A pipe crawler's drive bay is open below and needs a removable cover that keeps out sewage at 1 bar. Measured from the centre of the flat sealing face, the opening is 50 x 298 mm with 8.5 mm corners. A 1.5 mm rubber cord lies round it in a groove in the body, 2 mm wide, with its middle 2.4 mm outside the opening. Fourteen M3 threads stand in two rows 32.5 mm either side of the centreline, at 45 mm pitch from -135 to +135 mm. The body is 92 mm wide, a towing bracket begins 167 mm behind the centre, and the pipe's floor can be 24 mm below the face and scrape past. We need 200 a year.

The cover has to stay flat on the cord between its screws and offer nothing for debris to catch. I mill it from 6061-T6 plate, skimmed on both sides so that the sealing face is flat, and anodise it. At 76 x 310 mm it reaches past the groove on all sides and leaves the towing bracket free. Water at 1 bar bends it across about 55 mm. With 4 mm of thickness the stress is 6 x 0.1 x 55² / 8 / 4² = 14 MPa, and the bow is a few hundredths of a millimetre. The groove is in the body, so this face stays plain. The fourteen holes are countersunk for flush M3 heads, and the outer edge has a 1.5 mm chamfer, so that the underside slides over stones.

The model, in build123d:

```python
"""Belly lid, drawn upside down: its sealing face lies on z = 0, and z points down toward the pipe's floor."""

import math
from build123d import *

CLEAR = {2: 2.4, 2.5: 2.9, 3: 3.4, 4: 4.5, 5: 5.5, 6: 6.6}  # ISO 273 clearance holes
SIDES = (1, -1)  # left, right
BELLY_LID_W, BELLY_LID_L, BELLY_LID_T, BELLY_EDGE = 76, 310, 4, 1.5
BELLY_SCREWS = [(s * 32.5, 45 * k) for s in SIDES for k in range(-3, 4)]


def at_z(z):
    return Plane.XY.offset(z)


def outline(points, radius=0):
    with BuildSketch() as sketch:
        with BuildLine():
            Polyline(*points, close=True)
        make_face()
        if radius:
            fillet(sketch.vertices(), radius)
    return sketch.sketch


def oblong(u0, u1, v0, v1, radius=0):
    return outline([(u0, v0), (u1, v0), (u1, v1), (u0, v1)], radius)


def disc(d, spots=((0, 0),)):
    with BuildSketch() as sketch:
        with Locations(*spots):
            Circle(d / 2)
    return sketch.sketch


def pad(plane, sketch, depth, mode=Mode.ADD):
    """Extrudes a sketch along the plane's normal."""
    extrude(plane * sketch, abs(depth), dir=plane.z_dir * math.copysign(1, depth), mode=mode)


def cut(plane, sketch, depth):
    pad(plane, sketch, depth, Mode.SUBTRACT)


def drill(plane, spots, d, depth):
    cut(plane, disc(d, spots), depth)


def countersink(plane, spots, d, hole, way):
    """90 degree cones from d at the plane down to the hole, along way (1 or -1) times the normal."""
    deep = (d - hole) / 2
    add([Solid.make_cone(d / 2, hole / 2, deep, Plane(plane.from_local_coords(p), z_dir=plane.z_dir * way)) for p in spots], mode=Mode.SUBTRACT)


def belly_outline():
    return oblong(-BELLY_LID_W / 2, BELLY_LID_W / 2, -BELLY_LID_L / 2, BELLY_LID_L / 2, 6)


with BuildPart() as part:
    pad(at_z(0), belly_outline(), BELLY_LID_T)
    chamfer(part.edges().group_by(Axis.Z)[-1], BELLY_EDGE)
    drill(at_z(0), BELLY_SCREWS, CLEAR[3], BELLY_LID_T)
    countersink(at_z(BELLY_LID_T), BELLY_SCREWS, 6.72, CLEAR[3], -1)  # ISO 10642

result = part.part
```
